The controls of a transfer cart sit in its door and must lie at least 10 mm behind the door's face, where passing loads can't catch them. The door is a 2 mm steel frame with a window of 344 x 205 mm, and your part sits behind it. It holds a touch screen with a 202 x 152 mm front, a 172 x 122 mm body that passes through, and M4 studs at ±94 and ±69 mm from its middle. Beside the screen go three push buttons and a socket, each for a 22.3 mm hole and up to 14 mm high; the buttons' labels are 30 mm wide and reach 42 mm up. Behind, the cart's wall has an opening 223 mm high, centred on the window. Twenty a year.

A folded tray gives the recess without a press tool. Its inside matches the window, 344 x 205 mm, and the floor lies 30 mm behind the door's face, so the 14 mm socket stays 16 mm back. Outside it is 209 mm high, which leaves 7 mm above and below in the wall's opening.

The screen's cut-out is 174 x 124 mm, 1 mm larger than the body all round, and sits 55 mm left of the middle, with four 4.5 mm holes for the studs. The four 22.3 mm holes stand to its right, 54 mm apart across and 77 mm in height. A label and the button above it need 57 mm.

DC01 sheet of 2 mm folds cleanly at 2 mm inside radius. The four walls meet edge to edge at the corners, with 0.4 mm gaps. The tray is TIG-welded to the frame and coated with it.

CAD program (OpenSCAD, mm):

```openscad
// Door tray.
//
// X runs along the cart's wall from its middle, Y up from the floor, and Z outward. Z = 0 is the back of the door's frame, 2 mm behind the door's face.

$fn = 96;

SHEET = 2;
DOOR_WINDOW = [[-220, 124], [129, 334]];
DOOR_DEPTH = 30;
SCREEN_AT = [-103, 232];
SCREEN_STUDS = [94, 69];
GREEN_BUTTONS = [[30, 270], [84, 193]];
RED_BUTTON = [30, 193];
PENDANT_SOCKET = [84, 270];
PANEL_HOLE = 22.3;  // IEC 60947-5-1 mounting hole
CLEAR_4 = 4.5;
SIDES = [-1, 1];
eps = 0.01;

function span(size, middle = 0) = [middle - size / 2, middle + size / 2];

function four(x, y, about = [0, 0]) =
    [for (i = SIDES, j = SIDES) [about[0] + i * x, about[1] + j * y]];

// A block, its upright corners rounded by r.
module block(xs, ys, zs, r = 0) {
    size = [xs[1] - xs[0], ys[1] - ys[0]];
    translate([xs[0], ys[0], zs[0]])
        linear_extrude(zs[1] - zs[0])
            if (r > 0)
                offset(r) offset(delta = -r) square(size);
            else
                square(size);
}

// Holes down from z.
module holes(d, depth, spots, z = 0) {
    for (p = spots)
        translate([p[0], p[1], z - depth - eps])
            cylinder(d = d, h = depth + 2 * eps);
}

// A flat-topped outline, its two bottom corners rounded by r.
module trough(xs, bottom, top, r) {
    hull() {
        for (x = [xs[0] + r, xs[1] - r])
            translate([x, bottom + r]) circle(r);
        translate([xs[0], bottom + r])
            square([xs[1] - xs[0], top - bottom - r]);
    }
}

// The section of a sheet folded up at both ends of xs; the inside radius is t.
module folded(xs, depth, t) {
    difference() {
        trough(xs, -depth, 0, 2 * t);
        trough([xs[0] + t, xs[1] - t], t - depth, 1, t);
    }
}

// A folded tray behind a window; its rim lies at Z = 0.
module recess(window, depth) {
    x0 = window[0][0] - SHEET;
    x1 = window[0][1] + SHEET;
    y0 = window[1][0] - SHEET;
    y1 = window[1][1] + SHEET;
    bend = 2 * SHEET;
    gap = SHEET + 0.3;

    translate([0, y1 - bend, 0])
        rotate([90, 0, 0])
            linear_extrude(y1 - y0 - 2 * bend)
                folded([x0, x1], depth, SHEET);
    translate([x0 + bend, 0, 0])
        rotate([90, 0, 90])
            linear_extrude(x1 - x0 - 2 * bend)
                folded([y0, y1], depth, SHEET);

    for (x = [x0, x1 - SHEET])
        block([x, x + SHEET], [y0 + gap, y1 - gap], [bend - depth, 0]);
    for (y = [y0, y1 - SHEET])
        block([x0 + gap, x1 - gap], [y, y + SHEET], [bend - depth, 0]);
}

difference() {
    recess(DOOR_WINDOW, DOOR_DEPTH);
    block(span(174, SCREEN_AT[0]), span(124, SCREEN_AT[1]),
          [-DOOR_DEPTH - eps, SHEET - DOOR_DEPTH + eps], 2);
    holes(CLEAR_4, SHEET, four(SCREEN_STUDS[0], SCREEN_STUDS[1], SCREEN_AT), SHEET - DOOR_DEPTH);
    holes(PANEL_HOLE, SHEET, concat(GREEN_BUTTONS, [RED_BUTTON, PENDANT_SOCKET]), SHEET - DOOR_DEPTH);
}
```
